- Joins the platform on the back of a hand exoskeleton to two docking studs beside the little finger.
- Datum: a point on the platform's flat underside. x runs to the fingertips, y to the thumb, z up.
- Platform: two tapped M3 holes at (22, −13.5) and (38, −13.5). The joint must adjust by 4 mm along y, for palm width.
- Studs: centres at (−2.5, −45.8, −16.7) and (55.5, −45.8, −16.7), on a face that slopes 70° down from the platform. Their 11 mm collars bear on its outside.
- The rear stud, M4, finds its thread in this part. The front stud's nut sits in a separate plate behind it, and that stud must shift slightly to suit the dock.
- Load: 50 N along the studs, with 1.5 N m between platform and studs.
- Indoor use, wiped with disinfectant. 150 a year.

Two flat faces at 70° call for one bent sheet. At 150 a year, laser and press brake need no special tool. I take 5052-H32, 3 mm thick, which bends cleanly over a 5 mm inner radius, and anodise it against disinfectant.

The platform screws pass through 7.4 × 3.4 mm slots, which give the 4 mm of adjustment. The rear stud gets a 5.4 mm hole for a self-clinching steel nut, because an M4 thread in 3 mm of soft aluminium would wear. The front hole is 4.2 mm, so that stud can settle to the dock's spacing. Both ends of the stud face are rounded about the collars.

The upper flange is 34 mm wide. Two 10.5 mm holes, drilled after bending, leave 13 mm there. The stress is 1,500 / (13 × 3² / 6) = 77 MPa, against a yield near 190 MPa. A smaller hole and a slot lie between the studs.

The model, in FreeCAD:

```python
"""Side bracket."""

import math
import FreeCAD as App
import Part
from FreeCAD import Vector

SHEET = 3
BRACKET_X, BRACKET_SCREWS, BRACKET_SCREW_V, BRACKET_BEND = (13, 47), (22, 38), -13.5, (-38, 0, 70, 5)
BRACKET_HOLE, BRACKET_HOLE_V = 10.5, -25.5
STUD_U, STUD_V, STUD_SPAN = -2.5, -54, 58
CLINCH_HOLE = 5.4  # for a self-clinching nut M4


def outline(*corners):
    """A face inside corners (x, y) or (x, y, radius)."""
    points = [Vector(c[0], c[1], 0) for c in corners]
    turns = []
    for i, corner in enumerate(corners):
        p = points[i]
        if len(corner) < 3:
            turns.append((p, None, p))
            continue
        r = corner[2]
        back = (points[i - 1] - p).normalize()
        ahead = (points[(i + 1) % len(points)] - p).normalize()
        half = back.getAngle(ahead) / 2
        middle = p + (back + ahead).normalize() * (r / math.sin(half) - r)
        turns.append((p + back * (r / math.tan(half)), middle, p + ahead * (r / math.tan(half))))
    edges = []
    for i, (start, middle, end) in enumerate(turns):
        edges.append(Part.LineSegment(turns[i - 1][2], start).toShape())
        if middle is not None:
            edges.append(Part.Arc(start, middle, end).toShape())
    return Part.Face(Part.Wire(edges))


def k_factor(r, t):
    return 0.38 if r <= t else 0.43 if r <= 3 * t else 0.5


def allowance(angle, r, t):
    return math.radians(abs(angle)) * (r + k_factor(r, t) * t)


def hole(x, y, radius):
    """A cutter for a round hole through the flat sheet."""
    return Part.makeCylinder(radius, SHEET + 2, Vector(x, y, -SHEET - 1))


def slot(x, y, length, width):
    """A cutter for a slot along y through the flat sheet."""
    r, h, z = width / 2, (length - width) / 2, -SHEET - 1
    a, b = Vector(x + r, y + h, z), Vector(x - r, y + h, z)
    c, d = Vector(x - r, y - h, z), Vector(x + r, y - h, z)
    wire = Part.Wire([
        Part.Arc(a, Vector(x, y + h + r, z), b).toShape(),
        Part.LineSegment(b, c).toShape(),
        Part.Arc(c, Vector(x, y - h - r, z), d).toShape(),
        Part.LineSegment(d, a).toShape(),
    ])
    return Part.Face(wire).extrude(Vector(0, 0, SHEET + 2))


(a, b), rear, front = BRACKET_X, STUD_U - 9, STUD_U + STUD_SPAN + 9
v, _, angle, r = BRACKET_BEND
length = allowance(angle, r, SHEET)
bend_start, bend_end = v + length / 2, v - length / 2
down = Vector(0, 0, -SHEET)

# The flat above the bend
top = outline((b, -6, 3), (a, -6, 3), (a, bend_start), (b, bend_start)).extrude(down)
top = top.cut([slot(x, BRACKET_SCREW_V, 7.4, 3.4) for x in BRACKET_SCREWS])  # palm width adjustment

# The flange with the studs, drawn flat
flange = outline(
    (a, bend_end), (a, STUD_V + 9, 2), (rear, STUD_V + 9, 8.9), (rear, STUD_V - 9, 8.9),
    (front, STUD_V - 9, 8.9), (front, STUD_V + 9, 8.9), (b - 2, STUD_V + 9, 1),
    (b - 2, STUD_V + 11.5, 1), (b, STUD_V + 12), (b, bend_end),
).extrude(down)
flange = flange.cut([
    hole(STUD_U, STUD_V, CLINCH_HOLE / 2),
    hole(STUD_U + STUD_SPAN, STUD_V, 2.1),  # the front stud's nut sits in the separate plate behind, so that the pair can be set to the dock
    hole(STUD_U + 24, STUD_V, 2.5),
    slot(STUD_U + 42, STUD_V, 6, 3),
])

# The bend, and the flange folded down round its axis
axis = Vector(0, bend_start, -SHEET - r)
section = Part.Face(Part.makePolygon([
    Vector(a, bend_start, 0), Vector(b, bend_start, 0),
    Vector(b, bend_start, -SHEET), Vector(a, bend_start, -SHEET), Vector(a, bend_start, 0),
]))
bend = section.revolve(axis, Vector(1, 0, 0), angle)
flange = flange.translated(Vector(0, length, 0)).rotated(axis, Vector(1, 0, 0), angle)

bracket = top.fuse([bend, flange])
bracket = bracket.cut([hole(x, BRACKET_HOLE_V, BRACKET_HOLE / 2) for x in BRACKET_SCREWS])

result = bracket
Part.show(result)
```
